- Keeps loose leads out of a spur gear pair in a dry hull at up to 45 C. 300 a year.
- Datum: the gear's axis; z runs outward from the mounting plate.
- Gear: 76.3 over its teeth, z 7.65 to 16.65, with a shaft collar of 15 below it.
- Pinion: 38.8 over its teeth, at (-50.4, 21.9).
- A second motor ends at (50.4, 21.9): 42 across up to z 2.65, then an encoder of 28, with its lead, up to z 12.65.
- Hull opening: a band round radii of 22.5 (25 below z 9.65) at both those centres and 18 at the axis, and from z 6.65 also a circle of 38.8 radius for the gear. A cover closes it at z 15.65, with a recess 2.5 deep and 21 in radius at the second motor.
- Plate: M3 threads at (-22, 17) and (3, 17); M5 cap heads, 8.5 across, at (±13, 28).

There is no load, only a crowded space to fill, and 300 a year don't pay for a mould with this many steps. Printed PA12 takes the shape as it comes and insulates too.

The guard is a block that follows the hull opening with 0.4 to spare at the motors where it is narrowest, hollowed 1 mm clear of gear and pinion. Over the second motor a floor 3 thick remains under the gear. The tight spot is between gear and encoder: the teeth end at 38.1 from the axis and the encoder begins at 41. A wall of 1.2 stands there, 1 from the teeth and 0.7 from the encoder. The rim goes on 2 mm into the cover's recess, so a lead can't slip over its edge.

Two M3 screws sit in deep counterbores on 3.2 of material, and two holes of 10 clear the M5 heads.

The model, in CadQuery:

```python
"""Gear guard. Shuts gear and pinion off from the leads; its rim stands between the gear and the other motor's encoder.

z counts from the hull's centre plane here: the mounting plate's outer face, the brief's z 0, lies at 60.35.
"""

import math
import cadquery as cq

CLEAR = {2: 2.3, 2.5: 2.8, 3: 3.4, 4: 4.5, 5: 5.5, 6: 6.6, 8: 9}
PRINT_PLAY = 0.2  # a side, round printed pieces
HULL_WALL = 5
MOTOR_ANGLE = 66.5
MODULE = 1.25
PINION_TEETH = 29
GEAR_TEETH = 59
CENTRES = MODULE * (PINION_TEETH + GEAR_TEETH) / 2
MOTOR_AT = (-CENTRES * math.sin(math.radians(MOTOR_ANGLE)), CENTRES * math.cos(math.radians(MOTOR_ANGLE)))
BELLY_R = 23
MOUTH_R = 22.5
WEB_X = 54
PLATE_T = 6.35
GEAR_X = 68
FLANGE_X = 76
COVER_RECESS = 2.5
CAN_X = 81
PLATE_SCREWS = [(-13, 28), (13, 28)]
MOTOR_D = 42
MOTOR_L = 117
GUARD_GAP, GUARD_WALL, GUARD_GRIP, GUARD_SCREWS = 1, 1.2, 3.2, [(-22, 17), (3, 17)]


def polar(r, angle, at=(0, 0)):
    return at[0] + r * math.cos(math.radians(angle)), at[1] + r * math.sin(math.radians(angle))


def wrap(plane, *circles):
    """The outline of a band drawn anticlockwise round circles (x, y, radius)."""
    pairs = list(zip(circles, circles[1:] + circles[:1]))
    normals = [math.degrees(math.atan2(b[1] - a[1], b[0] - a[0]) - math.acos((a[2] - b[2]) / math.dist(a[:2], b[:2]))) for a, b in pairs]
    outline = plane.moveTo(*polar(circles[0][2], normals[-1], circles[0]))
    for k, (a, b) in enumerate(pairs):
        start, end = normals[k - 1], normals[k - 1] + (normals[k] - normals[k - 1]) % 360
        outline = outline.threePointArc(polar(a[2], (start + end) / 2, a), polar(a[2], end, a))
        outline = outline.lineTo(*polar(b[2], end, b))
    return outline.close()


def rod(d, z0, z1, points=((0, 0),)):
    """Upright cylinders from z0 to z1 at the points."""
    return cq.Workplane("XY", origin=(0, 0, z0)).pushPoints(list(points)).circle(d / 2).extrude(z1 - z0)


GUARD_X, SHAFT_COLLAR = WEB_X + PLATE_T, 15

gear_r, pinion_r = (MODULE * (count + 2) / 2 + GUARD_GAP for count in (GEAR_TEETH, PINION_TEETH))
other, floor, top = (-MOTOR_AT[0], MOTOR_AT[1]), GEAR_X - GUARD_GAP, FLANGE_X - 0.5
axle_r, motor_r = BELLY_R - HULL_WALL - GUARD_GAP, MOUTH_R - 2 * PRINT_PLAY

# bay for the encoder and its lead
bay = rod(other[0] * 4 / 3, GUARD_X, CAN_X, [other]).cut(rod(2 * (gear_r + GUARD_WALL), GUARD_X, CAN_X))

guard = (
    wrap(cq.Workplane("XY", origin=(0, 0, GUARD_X)), (0, 0, axle_r), (*other, motor_r), (*MOTOR_AT, motor_r))
    .extrude(top - GUARD_X)
    .union(rod(MOTOR_D - 1, top, top + COVER_RECESS, [other]))  # the rim goes on into the side cover's recess
    .cut(rod(MOTOR_D + 2 * GUARD_GAP, GUARD_X, MOTOR_L - WEB_X + GUARD_GAP, [other]))
    .cut(bay)
    .cut(rod(2 * gear_r, floor, CAN_X))
    .cut(rod(2 * pinion_r, GUARD_X, top, [MOTOR_AT]))
    .cut(rod(SHAFT_COLLAR + 2 * PRINT_PLAY, GUARD_X, floor))
    .cut(rod(10, GUARD_X, floor, PLATE_SCREWS))
)
for d, bottom in ((CLEAR[3], GUARD_X), (6.5, GUARD_X + GUARD_GRIP)):
    guard = guard.cut(rod(d, bottom, floor, GUARD_SCREWS))

result = guard
```
